- Lifts a 177 g drone together with three other rotors; this one turns anticlockwise seen from above. 200,000 a year.
- Duty: 0.43 N of thrust at 11,400 rpm for 3.8 mN m; at most 16,000 rpm and 7 mN m.
- Datum: the motor's seat face, z up along the shaft.
- Motor: seat 10 mm across with a recess 4.7 across and 2 deep; shaft 1.5 mm, up to z 4.1.
- A cap clamps the hub at z 4. Its two legs, 3.7 mm across, stand 3.4 mm from the axis on opposite sides and deliver the torque. In the other two gaps between the blades its skirt hangs down to z 0.4, from 3.65 to 5 mm from the axis, and keeps 2.45 mm off the blades' centre lines.
- Guard ring: radius 40 at z -5.4, flaring to 46.6 at z 7.6. The blades stay within that height.
- Clockwise propellers fit the same seat, so a user must be able to tell this one apart.
- It will hit curtains and grass.

Low thrust at low speed asks for blade area, so I use four blades of 38 mm radius, up to 14 mm in chord. Their pitch falls from about 22 degrees at 14.5 mm radius to 16 at the tip. They thin from 1.8 mm at the root to 0.75 at the tip. Tip speed is 1,676 rad/s x 0.038 m = 64 m/s at most.

Nylon 6 bends and springs back when it hits something, and it moulds in one shot with the parting line along the blades' edges.

The hub is 7 mm across and 4 high. That is a short bore for centring, so a spigot reaches 1.6 mm down into the motor's recess and makes it 5.6 mm long, with 0.04 mm of clearance on the shaft. Two notches, 3.9 mm across, take the cap's legs, so the torque doesn't rely on friction. A raised dot under two opposite blades marks the hand and keeps the balance.

The model, in CadQuery:

```python
"""Propeller CCW."""

from math import cos, hypot, radians, sin, tan
import cadquery as cq

LEAD_IN = 0.3
PLAY = 0.1  # a side, where a piece drops into a moulded seat
HAND_DOT = (1.6, 0.3)
SHAFT_D = 1.5
PROP_SCREW_R = 3.4
PROP_SCREW_ANGLE = -45
PROP_HOLES = [(s * PROP_SCREW_R * cos(radians(PROP_SCREW_ANGLE)), s * PROP_SCREW_R * sin(radians(PROP_SCREW_ANGLE))) for s in (1, -1)]
BLADES, HUB_R, HUB_H, BLADE_EDGE, CAMBER = 4, 3.5, 4, 0.6, 0.04
SPIGOT_D, SPIGOT_L = 4.4, 1.6  # lengthens the bore on the shaft, which centres the hub
BLADE = [(2.6, 1.9, 2.9, -1.9, 1.3, 1.8), (5.4, 2.4, 3.3, -2.4, 1, 1.7), (9, 5, 4.3, -4.4, 0.2, 1.3), (14.5, 6.8, 4.7, -6.4, -0.7, 1.1), (22, 6.8, 4.8, -6.3, -0.1, 1),
         (29.5, 5.6, 4.5, -5.4, 0.9, 0.9), (35.2, 4, 4.2, -4.2, 1.8, 0.8), (37.9, 1.6, 3.7, -2.6, 2.5, 0.75)]
CAP_H = 1.4
CAP_LEG = 3.7


def post(d, tip, root, draft):
    """A round boss or core, d across at the height tip and growing toward the height root."""
    height = root - tip
    return cq.Solid.makeCone(d / 2, d / 2 + height * tan(radians(draft)), height, cq.Vector(0, 0, tip))


def bore(d, mouth, floor):
    """A round hole with a lead-in at the height mouth."""
    r = d / 2
    return (
        cq.Workplane("XZ")
        .polyline([(0, mouth), (r + LEAD_IN, mouth), (r, mouth + LEAD_IN), (r, floor), (0, floor)])
        .close()
        .revolve(360, (0, 0, 0), (0, 1, 0))
    )


def blade_line(row, spin):
    """Leading edge, middle and trailing edge of a blade's camber line."""
    lead, trail = (spin * row[1], row[2]), (spin * row[3], row[4])
    chord = hypot(lead[0] - trail[0], lead[1] - trail[1])
    middle = ((lead[0] + trail[0]) / 2, (lead[1] + trail[1]) / 2 + CAMBER * chord)
    return lead, middle, trail


def blade_section(row, spin):
    (lead, middle, trail), r, thick = blade_line(row, spin), row[0], row[5]
    edge, bulge = BLADE_EDGE / 2, thick / 2
    return (
        cq.Workplane("YZ", origin=(r, 0, 0))
        .moveTo(lead[0], lead[1] + edge)
        .threePointArc((middle[0], middle[1] + bulge), (trail[0], trail[1] + edge))
        .lineTo(trail[0], trail[1] - edge)
        .threePointArc((middle[0], middle[1] - bulge), (lead[0], lead[1] - edge))
        .close()
        .val()
    )


def propeller(spin):
    """The cap's legs stand in two notches of the hub and turn it."""
    blade = cq.Workplane(obj=cq.Solid.makeLoft([blade_section(row, spin) for row in BLADE]))
    whole = cq.Workplane("XY").circle(HUB_R).extrude(HUB_H).rotate((0, 0, 0), (0, 0, 1), PROP_SCREW_ANGLE)
    for i in range(BLADES):
        whole = whole.union(blade.rotate((0, 0, 0), (0, 0, 1), i * 360 / BLADES))
    whole = whole.union(cq.Workplane("XY").circle(SPIGOT_D / 2).extrude(-SPIGOT_L))
    if spin > 0:
        row = BLADE[3]
        middle = blade_line(row, spin)[1]
        dot = cq.Workplane(obj=post(HAND_DOT[0] - 0.4, -row[5] / 2 - 2 * HAND_DOT[1], -0.1, 10))
        dot = dot.translate((row[0], middle[0], middle[1]))
        whole = whole.union(dot).union(dot.rotate((0, 0, 0), (0, 0, 1), 180))
    notches = (
        cq.Workplane("XY", origin=(0, 0, -SPIGOT_L))
        .pushPoints(PROP_HOLES)
        .circle(CAP_LEG / 2 + PLAY)
        .extrude(SPIGOT_L + HUB_H + CAP_H)
    )
    return whole.cut(notches).cut(bore(SHAFT_D + 0.04, -SPIGOT_L, HUB_H))


result = propeller(1)
```
